A pool robot's front axle swings in open slots, and unfiltered water would be sucked in through them. We need a cover that shuts the axle's space off from the pump above.

Datum: the robot's centre, at the level of the cover's seat. X is travel, Y across, mm. The cover sits on a bulkhead 1.8 thick at X 137 and on four posts at X 138 and 184, Y ±80, for 4.2 mm screws. The side walls stand at Y ±152.4. The end wall is an arc of R441.6 about X -224. Both lean slightly outward going up. The axle's pin ends 1.5 below the seat, a basket stands at X 131, and 15 is free above.

With blocked filters the pump pulls the cover upward with 4 kPa, about 85 N in all. It lives in chlorinated water. 20,000 a year.

The cover has to stay flat under a lift of 85 N and lie close to three walls without a seal. I mould it in ABS as a 2.5 mm plate with an upturned rim 8 mm high and 2 mm thick.

The rim stiffens the plate and makes a long, narrow gap along the walls: 0.2 mm at the sides and up to 0.3 at the end. Some water still passes, which is acceptable here.

The fourth edge is open and reaches about 3 mm past the bulkhead. It has no rim, so a rib runs right across at X 145 to keep it down. The screws stand on both sides of the axle. The lift acts at about X 173, so the two at X 184 take about 32 N each and the two at X 138 about 10 N each. Their 4.6 mm holes leave play for lining up with the posts.

The model, in build123d:

```python
"""Axle deck. Shuts the swinging axle's slots off from the pump's suction; its rim lies close along the base's walls."""

import math
from build123d import *

WALL = 3
TUB, TUB_DRAFT = 156, 0.6                     # half width in the wheel wells
NOSE, BOW_R = 221, 445                        # half length at the lower seam, and the bow of the ends in plan
SEAM_HIGH = 143
BULKHEAD_X, DECK_Z, DECK_POST_Y, DECK_RIM, DECK_RIB_X = 137, 85, 80, 8, 145
DECK_POSTS = [(x, s * DECK_POST_Y) for x in (BULKHEAD_X + 1, 184) for s in (1, -1)]   # on both sides of the axle, since the suction lifts the deck
POD_WALL = 2.5


def tan(angle):
    return math.tan(math.radians(angle))


def outline(points):
    """A face through the points; a point with a third entry is the middle of an arc."""
    with BuildSketch() as face:
        with BuildLine():
            ring = [*points, points[0]]
            for k, point in enumerate(points):
                if len(point) == 3:
                    continue
                if len(ring[k + 1]) == 3:
                    ThreePointArc(point, ring[k + 1][:2], ring[k + 2])
                else:
                    Line(point, ring[k + 1])
        make_face()
    return face.sketch


def turned(points, axis="Z"):
    """A body of revolution from (radius, height) points; its seam lies on -Y or below."""
    plane, about = {"Z": (Plane((0, 0, 0), (0, -1, 0), (-1, 0, 0)), Axis.Z), "X": (Plane((0, 0, 0), (0, -1, 0), (0, 0, 1)), Axis.X),
                    "Y": (Plane((0, 0, 0), (0, 0, -1), (1, 0, 0)), Axis.Y)}[axis]
    with BuildPart() as body:
        revolve(plane * outline(points), about)
    return body.part


def prism(points, axis, start, end):
    """An outline drawn along an axis: (y, z) along X, (x, z) along Y, (x, y) along Z."""
    plane = {"X": Plane.YZ.offset(start), "Y": Plane.XZ.offset(-start), "Z": Plane.XY.offset(start)}[axis]
    with BuildPart() as body:
        extrude(plane * outline(points), end - start, dir=getattr(Axis, axis).direction)
    return body.part


def slab(length, width, start, end, draft=0.6, corner=0):
    """A rectangle at height start that narrows toward end."""
    less = abs(end - start) * tan(draft)
    with BuildPart() as body:
        for z, inset in ((start, 0), (end, less)):
            with BuildSketch(Plane.XY.offset(z)):
                if corner:
                    RectangleRounded(length - 2 * inset, width - 2 * inset, corner - inset)
                else:
                    Rectangle(length - 2 * inset, width - 2 * inset)
        loft(ruled=True)
    return body.part


def block(length, width, low, high):
    return Solid.make_box(length, width, high - low, Plane((-length / 2, -width / 2, low)))


def rib(a, b, tip, tip_z, root_z, draft=0.55):
    """An upright rib from a to b that grows from its tip's thickness toward its root."""
    a, b = Vector(a), Vector(b)
    way = math.degrees(math.atan2(b.Y - a.Y, b.X - a.X))
    return Pos((a + b) / 2) * Rot(0, 0, way) * slab((b - a).length, tip, tip_z, root_z, -draft)


def between_sides(half, draft):
    """All between two side planes that are 2 x half apart at the upper seam and lean in going up."""
    low, high = half + (SEAM_HIGH + 20) * tan(draft), half - (260 - SEAM_HIGH) * tan(draft)
    return prism([(-low, -20), (low, -20), (high, 260), (-high, 260)], "X", -260, 260)


def bowed(profile):
    """All between the two bowed ends; profile: (how far in from the nose, z)."""
    points = [(BOW_R - p[0], *p[1:]) for p in profile]
    end = Pos(NOSE - BOW_R, 0) * turned([(0, profile[0][1]), *points, (0, profile[-1][1])])
    return end & Rot(0, 0, 180) * end


def deck_form(inset):
    """The base's inside over the swinging axle, set in by inset."""
    end = bowed([(WALL + 0.75 + inset, 0), (WALL + 0.45 + inset, DECK_RIM)])
    return end & Pos(0, 0, -DECK_Z) * between_sides(TUB - WALL - 0.2 - inset, -TUB_DRAFT)


with BuildPart() as deck:
    add(deck_form(0))
    add(deck_form(2) & block(500, 500, POD_WALL, DECK_RIM), mode=Mode.SUBTRACT)
    add(rib((DECK_RIB_X, -TUB), (DECK_RIB_X, TUB), 1.6, DECK_RIM, POD_WALL, 1) & deck_form(1))   # keeps the open edge down on the bulkhead
    split(bisect_by=Plane((BULKHEAD_X - 4, 0, 0), z_dir=(1, 0, -tan(1))))
    with Locations(DECK_POSTS):
        Cylinder(2.3, 10, mode=Mode.SUBTRACT)

result = deck.part
```
